Front face of a rack power module: it guards two fans and frames the indicators. Datum: middle of the underside at the finished face; y runs back.

- A 1 mm steel wall stands at y 4.5. Its foot is slotted up to z 2 at x −49.5 to −40, −17.5 to 1.5 and 24 to 34. Its top edge has notches 4.6 wide, down to z 40, at x −38, 22 and 50.
- Fans start at y 6.5; inlets 36 mm, at x −28.5 and 12.5, z 21.3.
- At x −55.8: lenses of 2.6 mm at z 24.5, 28, 31.5 and 35; a 7.3 mm button at z 18.5.
- Their board lies at y 7, behind a window in the wall at x −60 to −48.4, z 22.6 to 37.4; below that the window narrows to x −58.7 to −52.9 and runs down to z 14.8. Two thread-forming screws, 2.2 × 6 mm, hold the board at x −51.7, z 25.5 and 33.5.
- Handles occupy x beyond ±61.9, and beyond ±54.2 below z 10.6, with a 4 mm radius in the corner between. Their lower ends swing forward and up, 45° about y 10.5, z 30.8.
- Air 10 l/s; no 12.5 mm ball passes. Removable for service.
- 200,000 yearly.

I mould it in PC-ABS V0, as a shallow tray with a 1.6 mm face, a 1.2 mm rim and 1° of draft. Its lower corners are cut away for the handles.

Each grille has two rings of slots 4.4 mm wide, crossed by 2.4 mm spokes, round a 7.5 mm eye. Both together open about 12.4 cm².

The wall's slots and notches let it hold without screws. Three stiff toes hook 0.5 mm behind the wall at the foot. The bezel then swings up, and three arms snap over the top edge. All end at y 6.4, just short of the fans. Each arm is 1 mm thick at its root, slit free of the rim, and bends 0.3 mm over 4.2 mm: 1.5 × 1 × 0.3 / 4.2² gives about 2.6% strain. That is fine for occasional service, not for daily use.

Two bosses reach back to the lamp board and take its screws.

CAD program (CadQuery, mm):

```python
"""Bezel. Three stiff toes hook into the slots below; it then swings up, and three arms, slit free of the rim, snap over the front wall.

Drawn as seen from the front: x across, y up from the module's underside (the brief's z), z toward the viewer (the brief's -y)."""

import cadquery as cq

FRONT = 4.5
SHEET = 1
INSIDE = FRONT + SHEET
SLOTS = ((-49.5, -40), (-17.5, 1.5), (24, 34))
HOOK_XS = (-38, 22, 50)
HOOK_W = 4
HOOK_PLAY = 0.3
FAN = 40
FAN_XS = (-28.5, 12.5)
BEZEL_X, BEZEL_LOW, BEZEL_TOP, FACE_T, RIM_T, DRAFT = 61.5, 0.7, 41.1, 1.6, 1.2, 1
NOTCH_X, NOTCH_Z = 52.8, 12.6
GRILLE_Z, GRILLE_EYE, GRILLE_SLOTS, SPOKE = 22, 7.5, ((6.3, 10.7), (13.2, 17.6)), 2.4
TOE, BARB, BARB_L, ARM_T, SLIT = 0.6, 0.4, 0.9, 1, 1
LAMP_X, LENS_D, LENS_RIM, LENS_ZS = -55.8, 2.8, 0.2, [24.5 + 3.5 * i for i in range(4)]
BUTTON_Z = 18.5
BUTTON_D = 7.3
LAMP_Y = 7
BOSS_X, BOSS_ZS, BOSS_D = -51.7, (25.5, 33.5), 4.2


def bezel_body(inset, height):
    """The bezel's outline where it meets the case, moved in by inset and raised with draft."""
    x, nx, low, nz, top = BEZEL_X - inset, NOTCH_X - inset, BEZEL_LOW + inset, NOTCH_Z + inset, BEZEL_TOP - inset
    right = [(nx, low, 2 - inset), (nx, nz, 4 + inset), (x, nz, 3 - inset), (x, top, 2 - inset)]
    corners = right + [(-a, b, r) for a, b, r in reversed(right)]
    points = [(a, b) for a, b, r in corners]
    outline = cq.Sketch().polygon(points + points[:1])
    for a, b, r in corners:
        outline = outline.vertices(cq.selectors.NearestToPointSelector((a, b, 0))).fillet(r).reset()
    return cq.Workplane("XY", origin=(0, 0, -FRONT)).placeSketch(outline).extrude(height, taper=DRAFT)


def bezel_openings(body):
    """Grilles, lens holes and the button's hole."""
    grilles = cq.Sketch().push([(x, GRILLE_Z) for x in FAN_XS])
    for inner, outer in reversed(GRILLE_SLOTS):
        grilles = grilles.circle(outer).circle(inner, mode="s")
    grilles = (
        grilles.rect(FAN, SPOKE, mode="s")
        .rect(SPOKE, FAN, mode="s")
        .circle(GRILLE_EYE / 2)
        .reset()
    )
    return (
        body.faces(">Z").workplane(origin=(0, 0, 0))
        .placeSketch(grilles).cutBlind(-FACE_T)
        .pushPoints([(LAMP_X, z) for z in LENS_ZS])
        .cskHole(LENS_D, LENS_D + 2 * LENS_RIM, 90)
        .pushPoints([(LAMP_X, BUTTON_Z)])
        .hole(BUTTON_D + 0.4)
    )


tip, crest = INSIDE + BARB_L, RIM_T + TOE
tongue = [(0, FRONT), (0, tip), (RIM_T - 0.2, tip), (RIM_T, tip - 0.1), (RIM_T, FRONT)]
toe = [(RIM_T, tip - 0.1), (crest, INSIDE + 0.25), (crest, INSIDE + 0.15), (RIM_T, INSIDE + 0.1)]
pad = [(crest, FRONT), (crest + 0.05, FACE_T), (RIM_T / 2, FACE_T), (RIM_T / 2, FRONT)]
arm = [(BARB + 0.04, FACE_T), (BARB, FRONT - 1.3), (0.05, FRONT - 0.9), (0, FRONT), (0, tip), (ARM_T - 0.05, tip), (ARM_T + BARB, INSIDE + 0.3), (ARM_T + BARB, INSIDE + 0.15),
       (ARM_T, INSIDE + 0.1), (ARM_T, FRONT), (ARM_T + BARB, FRONT), (ARM_T + BARB + 0.05, FACE_T)]

bezel = bezel_body(0, FRONT).faces(">Z").edges().fillet(1)
bezel = bezel.cut(bezel_body(RIM_T, FRONT - FACE_T))
bezel = bezel_openings(bezel)

for x0, x1 in SLOTS:
    for side, wide in ((tongue, x1 - x0 - 2 * HOOK_PLAY), (toe, HOOK_W), (pad, HOOK_W)):
        bezel = bezel.union(
            cq.Workplane("YZ", origin=((x0 + x1) / 2, 0, 0))
            .polyline([(BEZEL_LOW + a, -y) for a, y in side]).close()
            .extrude(wide / 2, both=True)
        )

for x in HOOK_XS:
    bezel = bezel.cut(
        cq.Workplane("XY", origin=(x, BEZEL_TOP - 2 * RIM_T, -FRONT))
        .box(HOOK_W + 2 * SLIT, 2 * RIM_T, FRONT - FACE_T, centered=(True, False, False))
    )
    bezel = bezel.union(
        cq.Workplane("YZ", origin=(x, 0, 0))
        .polyline([(BEZEL_TOP - a, -y) for a, y in arm]).close()
        .extrude(HOOK_W / 2, both=True)
    )

boss = cq.Solid.makeCone(BOSS_D / 2 - 0.1, BOSS_D / 2, LAMP_Y - FACE_T)
bore = cq.Solid.makeCone(0.9, 0.82, LAMP_Y - FACE_T + 0.3)
bosses = cq.Workplane("XY", origin=(0, 0, -LAMP_Y)).pushPoints([(BOSS_X, z) for z in BOSS_ZS])
bezel = bezel.union(bosses.eachpoint(lambda loc: boss.moved(loc), True))
bezel = bezel.cut(bosses.eachpoint(lambda loc: bore.moved(loc), True))

result = bezel
```
